When the power goes, springs clamp a lined disc against a fixed plate. Design that plate.

Take the face toward the disc as z = 0. The lining is a ring, 75 mm inside and 93 outside, pressed on with 490 N; the plate takes half of 12.3 N m. Three spacers, topped by 6 mm shims, support it at z = 0 on a radius of 50.5 mm, at 80, 200 and 320°. M3 threads lie in line beyond them. A square hub, 37.5 mm across its corners, turns through the middle.

A housing wall stands at z = 3.95, and the bore round the plate has a radius of 58 mm. Nothing may touch either. The air is dry but carries lining dust. The friction face must be flat, as the brake's stroke is only 0.25 mm. The magnet that frees the disc pulls 600 N across 0.35 mm when hot. 12,000 a year.

A flat steel ring does the whole job, so I blank it from S235 and grind both faces, which makes it flat enough for the short stroke.

It is 114 mm outside, 1 mm inside the housing bore, and reaches past the spacers. The 66 mm hole clears the hub and still backs the full width of the lining.

The thickness is 2.8 mm, which leaves 1.15 mm to the wall. Each third carries 163 N over 87 mm between screws. Treated as a simple beam 24 mm wide, it sees roughly 60 MPa, a quarter of the yield stress. Ground flat or not, the same beam bows under the springs: 5 × 163 × 87³ / (384 × 210,000 × 44) = 0.15 mm. It springs back as the magnet takes the load off, so the released disc still has its 0.25 mm. But the magnet must first pull across 0.25 + 0.15 = 0.40 mm, where it has about 600 × (0.35 / 0.40)² = 460 N, no more than the springs. As drawn, then, the brake may not release. The plate must be 3.3 mm thick: it then bows 0.15 × (2.8 / 3.3)³ = 0.09 mm, the magnet starts from 0.34 mm with at least 600 N, and 0.65 mm is left to the wall.

No raised screw head fits in 1.15 mm, so the three 3.4 mm holes are countersunk to 6.8 mm at 90° and the heads lie within the plate. Each screw carries 163 N of clamping load plus about 40 N sideways from the plate, little for M3. The plate is blackened against rust, but without the oil that usually follows, as oil on the friction face would cost the brake much of its grip. Bare blackening protects only a little, which will do in dry air.

The part in FreeCAD (millimetres):

```python
"""Brake plate."""

import FreeCAD as App
import Part
from FreeCAD import Vector

CLEAR = {2.5: 2.9, 3: 3.4, 4: 4.5, 5: 5.5}
BRAKE_D = 114
FIXED_T = 2.8
FIXED_BORE = 66
POST_R = 50.5
POST_ANGLES = (80, 200, 320)
SINK_D = 6.8  # for ISO 10642 M3


def around(radius, angles, z=0):
    """Places on a circle, each with its x pointing outward."""
    return [
        App.Placement(Vector(0, 0, 0), App.Rotation(Vector(0, 0, 1), a))
        * App.Placement(Vector(radius, 0, z), App.Rotation())
        for a in angles
    ]


def ring(outside, bore, length):
    return Part.makeCylinder(outside / 2, length).cut(
        Part.makeCylinder(bore / 2, length)
    )


down = Vector(0, 0, -1)
sink_depth = (SINK_D - CLEAR[3]) / 2  # 90 degree countersink
sink = Part.makeCone(SINK_D / 2, CLEAR[3] / 2, sink_depth, Vector(0, 0, 0), down)
hole = Part.makeCylinder(CLEAR[3] / 2, FIXED_T, Vector(0, 0, -sink_depth), down)
screw = sink.fuse(hole)

plate = ring(BRAKE_D, FIXED_BORE, FIXED_T)
for place in around(POST_R, POST_ANGLES, FIXED_T):
    plate = plate.cut(screw.transformed(place.toMatrix()))

result = plate.removeSplitter()
Part.show(result)
```
